- Needed: 4,000 a year, to close both ends of a scale's small sliding weight.
- The weight's body is a tube, 32 mm outside and 1.5 mm thick. The cap has to stay on it for good.
- A bar, 16 mm high and 4 mm thick, runs through the weight, centred on the tube's axis. The caps hang the weight, 59 g in all, on the bar's top edge.
- A leaf spring, 3.6 mm wide, lies under the bar and hooks over both caps. It needs 2.2 mm of height.
- The left cap's face is the line at which the operator reads the scale, so it must be flat and square.
- Handled and wiped daily.

A shallow drawn cup in stainless 304 gives a clean, flat reading face, and at 4,000 a year its small tool pays. The sheet is 0.6 mm thick and the inside corner 1.5 mm, 2.5 times the sheet, which draws easily.

The bore is 32 mm and the cup 5 mm deep. The tube's end stops at the corner radius, so 2.9 mm of straight wall overlaps the tube, and the rim is rolled into it.

The slot is 4.6 mm wide, 0.3 mm clear of the bar on each side. Its upper end lies 8 mm above the axis, right on the bar's top edge, and carries the weight. Its lower end is 10.2 mm below the axis, which leaves the spring its 2.2 mm. The slot is symmetrical from side to side, so one cap fits both ends.

CAD program (FreeCAD, mm):

```python
"""Small cap."""

import FreeCAD as App
import Part
from FreeCAD import Vector

UPPER_H = 16
CAP_T, CAP_R, CAP_H, SLOT_W, SLOT_PLAY = 0.6, 1.5, 5, 4.6, 2.2
SMALL_D = 32


def round_bottomed(r, radius, height):
    """A cylinder with its bottom edge rounded."""
    body = Part.makeCylinder(r, height)
    bottom_edge = min(body.Edges, key=lambda e: e.CenterOfMass.z)
    return body.makeFillet(radius, [bottom_edge])


def cup(d, t, radius, height, bar_h):
    """A drawn cup of bore d, with a slot for the bar in its floor."""
    outside = round_bottomed(d / 2 + t, radius + t, height)
    inside = round_bottomed(d / 2, radius, height - t)
    piece = outside.cut(inside.translated(Vector(0, 0, t)))
    return piece.cut(cap_slot(bar_h, t))


def cap_slot(bar_h, t):
    corner = Vector(-SLOT_W / 2, -bar_h / 2 - SLOT_PLAY, 0)
    return Part.makeBox(SLOT_W, bar_h + SLOT_PLAY, t, corner)


SMALL_CAP = (SMALL_D, CAP_T, CAP_R, CAP_H, UPPER_H)

result = cup(*SMALL_CAP)
Part.show(result)
```
